Two screws hold the tail of a drone's canopy; this part holds its nose down without tools. It sits inside the canopy's skirt and catches under the hull's flange.

Seen from above, with x left and y aft from the craft's centre, the flange's edge runs from (0, −314.6) to (±128.3, −265.3) mm, with its corners rounded to 5 mm. The skirt's inner face, of ASA, lies 1.4 mm outside that edge at the flange's underside and flares outward by 3° below it. The skirt ends 4.5 mm under the flange.

To come off, the canopy slides 4.5 mm straight forward and then lifts. The hook must be free of the flange by then. The steady load is the push of the foam gasket between canopy and flange, 10 mm wide and squeezed from 3 mm to 2 mm all round; vibration and airflow on a canopy of under 1 kg come on top. Outdoor use; 60 a year.

The slide sets the grip. The flange's edges slant across the nose, so 4.5 mm forward moves the hook only 4.5 × 0.93 = 4.2 mm square to them. I let it reach 4 mm under the flange, which leaves 0.2 mm to clear it when the canopy lifts.

It is a flat V-shaped strip, 200 mm across, that follows both front edges. The strip is about 5.4 mm wide: 4 mm of grip and 1.4 mm to bridge the gap to the skirt. At 3 mm thick it ends 1.5 mm above the skirt's lower edge and stays hidden.

For the gasket I reckon with 20 kPa, a soft foam at that squeeze. Half of its 1.6 m then loads the hook with 160 N, or 0.75 N per mm of strip. On a lever of 3.4 mm that bends the strip to 1.7 MPa at the weld and the 1.2 mm skirt to about 11 MPa, against some 40 MPa at ASA's yield. A much firmer foam would overload the skirt in the long run.

Routed ASA sheet suits it, because the same plastic can be solvent-welded to the skirt. A laser would melt the edges and give off hydrogen cyanide. The top edge fits the skirt closely; the flare below leaves room for the solvent.

The part in FreeCAD (millimetres):

```python
"""Nose hook. Solvent-welded inside the canopy's skirt.

x and y are the craft's; z = 0 is the strip's underside, and its top meets the flange's underside.
"""

import math
import FreeCAD as App
import Part
from FreeCAD import Vector

CANOPY_T = 1.2
BELT_Z = 512
BELT = [(0, -317), (130, -267), (202, -100), (172.5, 210)]  # the canopy's outline at BELT_Z, left half
SKIRT_DRAFT = 3
EDGE_R = 5
HOOK_T = 3
HOOK_GRIP = 4
HOOK_HALF = 100
SHELL_T = 1.5
FLANGE_TOP = 505
FLANGE_INSET = 2.2


def tan(degrees):
    return math.tan(math.radians(degrees))


def both_halves(points):
    """An outline from its left half, nose first."""
    return points + [(-x, y) for x, y in reversed(points) if x]


def belt_line(inset):
    """The corners of the hull's plan, that far inside the belt."""
    points = [Vector(x, y, 0) for x, y in both_halves(BELT)]
    inward = [Vector(a.y - b.y, b.x - a.x, 0).normalize() for a, b in zip(points, points[1:] + points[:1])]
    return [p + (m + n) * (inset / (1 + m.dot(n))) for p, m, n in zip(points, inward[-1:] + inward, inward)]


def hull_slab(inset, radius):
    """The hull's plan with rounded corners, as thick as the hook."""
    corners = belt_line(inset)
    outline = Part.makePolygon(corners + corners[:1])
    slab = Part.Face(outline).extrude(Vector(0, 0, HOOK_T))
    upright = [e for e in slab.Edges if e.BoundBox.ZLength > HOOK_T / 2]
    return slab.makeFillet(radius, upright)


HOOK_TOP = FLANGE_TOP - SHELL_T

outer = hull_slab(CANOPY_T - (BELT_Z - HOOK_TOP) * tan(SKIRT_DRAFT), EDGE_R)
inner = hull_slab(FLANGE_INSET + HOOK_GRIP, EDGE_R)
nose = Part.makeBox(2 * HOOK_HALF, -BELT[0][1], HOOK_T, Vector(-HOOK_HALF, BELT[0][1], 0))
hook = outer.cut(inner).common(nose)

result = hook
Part.show(result)
```
